- Takes current from the end of a cell to a soldered wire; used at both poles of AA cells and of a stack of LR44 cells in a toy.
- Datum: the cell's axis, and the wall behind the contact.
- Battery box slot: 11.8 mm wide and 0.45 mm deep, closed 7.5 mm above the axis. Lips cover 1 mm of each edge. The part is pushed in from below and must stay.
- Above the slot, a 1.3 mm wall has an opening for the wire's end, 2.8 × 0.6 mm in the tighter holder.
- Cell face to back wall: down to 1.45 mm with the longest AA cell, 2.4 with the shortest.
- At plus poles two ribs stand 6.2 mm apart before the slot; contact is made between them.
- Force: at least 1 N, at most 5 N.
- Current: 1 A. Wire: 26 AWG.
- Damp air, cells changed often.
- 400,000 a year.

One flat strip has to be spring, conductor and fastening. I use 0.3 mm spring steel, plated against damp, and stamp it: at 400,000 a year a progressive die makes blank, leaf and barbs in one run.

The leaf is lanced from the middle of the plate and bent up by 18°. It is 5 mm wide, so it passes between the ribs with 0.6 mm on each side. Its free tip stands 2.8 mm from the back wall. That leaves about 0.4 mm of travel on the shortest cell and up to 1.3 mm on the longest. I estimate 3.6 N/mm for leaf and frame together, hence 1.4 to 4.7 N; this is to be measured.

The plate is 11.6 mm wide. A barb on each edge stands out 0.3 mm, slopes toward the closed end of the slot and bites the plastic against pulling out.

A tag 2.6 mm wide and 5.6 mm long passes through the wall and stands about 4 mm clear. Its 1.2 mm hole holds the wire for soldering.

The part in FreeCAD (millimetres):

```python
"""Cell terminal, lying on its back: the wall behind it is z = 0, the cell's axis is the z axis, and y points up in the battery box."""

import math
import FreeCAD as App
import Part
from FreeCAD import Vector

CONTACT_T = 0.3
CONTACT_W = 11.6
CONTACT_FOOT = -7
CONTACT_TOP = 7.4
CONTACT_LUG = (2.6, 5.6)
BARB = ((0, 3.5), (0.3, 3.5), (0, 5.5))
LEAF_W, LEAF_ROOT, LEAF_TIP, LEAF_SLOT, LEAF_ANGLE, LEAF_R, LEAF_K, LUG_HOLE, LUG_HOLE_IN = 5, -5.8, 2.4, 0.6, 18, 1.2, 0.43, 1.2, 1.5


def joined(runs):
    """A closed wire from corners, each one point or the three points of an arc."""
    edges = []
    for run, after in zip(runs, runs[1:] + runs[:1]):
        if len(run) == 3:
            edges.append(Part.Arc(*run).toShape())
        edges.append(Part.makeLine(run[-1], after[0]))
    return Part.Wire(edges)


leaves = (0,)
lug = True

t, half, a = CONTACT_T, max(leaves) + CONTACT_W / 2, math.radians(LEAF_ANGLE)
run = LEAF_TIP - LEAF_ROOT - a * (LEAF_R + LEAF_K * t)
bent = lambda r, angle, along=0: Vector(0, LEAF_ROOT + r * math.sin(angle) + along * math.cos(a), t + LEAF_R - r * math.cos(angle) + along * math.sin(a))

strip = Part.makeBox(2 * half, CONTACT_TOP - CONTACT_FOOT, t, Vector(-half, CONTACT_FOOT, 0))
for way in (1, -1):
    barb = [Vector(way * (half + x), y, 0) for x, y in BARB][::way]
    strip = strip.fuse(Part.Face(Part.makePolygon(barb + barb[:1])).extrude(Vector(0, 0, t)))
if lug:
    strip = strip.fuse(Part.makeBox(CONTACT_LUG[0], CONTACT_LUG[1], t, Vector(-CONTACT_LUG[0] / 2, CONTACT_TOP, 0)))
    strip = strip.cut(Part.makeCylinder(LUG_HOLE / 2, t + 2, Vector(0, CONTACT_TOP + CONTACT_LUG[1] - LUG_HOLE_IN, -1)))
for x in leaves:
    strip = strip.cut(Part.makeBox(LEAF_W + 2 * LEAF_SLOT, LEAF_TIP - LEAF_ROOT + LEAF_SLOT, t + 2, Vector(x - LEAF_W / 2 - LEAF_SLOT, LEAF_ROOT, -1)))

side = Part.Face(joined([[bent(LEAF_R + t, k * a / 2) for k in range(3)], [bent(LEAF_R + t, a, run)], [bent(LEAF_R, a, run)], [bent(LEAF_R, k * a / 2) for k in (2, 1, 0)]]))
leaf = side.extrude(Vector(LEAF_W, 0, 0))
strip = strip.multiFuse([leaf.translated(Vector(x - LEAF_W / 2, 0, 0)) for x in leaves])

result = strip.removeSplitter()
Part.show(result)
```
